Needed: 100,000 a year of the hard core of a side brush, for a robot vacuum. It connects the drive shaft to soft arms that are moulded round it later. Heights are from the floor, on the brush's axis.
- The shaft's 7 mm round ends at 12.2 mm. Below it a hexagon, 5.5 mm across flats, reaches down to 9.6 mm, with a screw hole in its end.
- A 2.6 mm screw from below holds the brush on. Its head is 4.9 mm wide and 2.2 mm high, and must not touch sills.
- The soft arms surround the core up to a diameter of 16 mm, between 6 and 12.2 mm high. They leave at 0, 120 and 240 degrees, with bristle roots from 8.5 mm radius outward.
- Torque is 0.06 N m when the brush jams. The soft material may not stick to the core.
- The owner takes the brush off to clear hair.

Acetal suits a socket that goes on and off a shaft, but soft plastics don't bond to it. The torque therefore has to pass by shape.

The core is a moulded round of 9.4 mm, slightly fuller at mid-height for draft. Three keys stand out about 1.5 mm from it, between the arms. With 0.06 N m at a radius of 5.5 mm each takes 3.6 N, about 1 MPa on its side. The keys lie at mid-height, so they also stop the arms sliding off up or down.

A hexagonal socket, 5.6 mm across flats and 2.6 mm deep, takes the drive and leaves 1.5 mm of wall at its corners. The screw only holds the hub on. Its head sits in a hole of 5.6 mm, 2.4 mm deep, so it ends 0.2 mm inside the lower face. Between socket and head 1.2 mm of plastic remains to be clamped.

The model, in CadQuery:

```python
"""Brush hub. The hexagon drives it, so its sunk screw only holds it on; three keys carry the torque into the arms."""

import math
import cadquery as cq

DRAFT = 1.0
CLEAR = 2.9
TUFT_Z = 9.1
HEX_AF = 5.5
HUB_TOP = 12.2
HEX_END = 9.6
HUB_FLOOR = 8.4
HUB_BOTTOM = 6
HUB_CORE = 9.4


def lean(height, draft):
    return abs(height) * math.tan(math.radians(draft))


def boss(d, root, tip, draft):
    """A drafted round whose diameter holds at its tip."""
    return (
        cq.Workplane("XZ")
        .polyline([
            (0, root),
            (d / 2 + lean(tip - root, draft), root),
            (d / 2, tip),
            (0, tip),
        ])
        .close()
        .revolve(360, (0, 0, 0), (0, 1, 0))
    )


def bore(d, mouth, floor, draft=0):
    """A hole whose diameter holds at its floor."""
    return boss(d, mouth, floor, draft)


def hexagon(across, start, end):
    return (
        cq.Workplane("XY", origin=(0, 0, start))
        .polygon(6, across / math.cos(math.pi / 6))
        .extrude(end - start)
    )


keys = (
    cq.Workplane("XY", origin=(0, 0, TUFT_Z))
    .polarArray(5, 60, 360, 3)
    .box(2.6, 3, 2.4)
)

result = (
    boss(HUB_CORE, TUFT_Z, HUB_TOP, DRAFT)
    .union(boss(HUB_CORE, TUFT_Z, HUB_BOTTOM, DRAFT))
    .union(keys)
    .cut(hexagon(HEX_AF + 0.1, HEX_END, HUB_TOP))
    .cut(bore(5.6, HUB_BOTTOM, HUB_FLOOR, DRAFT))
    .cut(bore(CLEAR, HUB_BOTTOM, HUB_TOP))
)
```
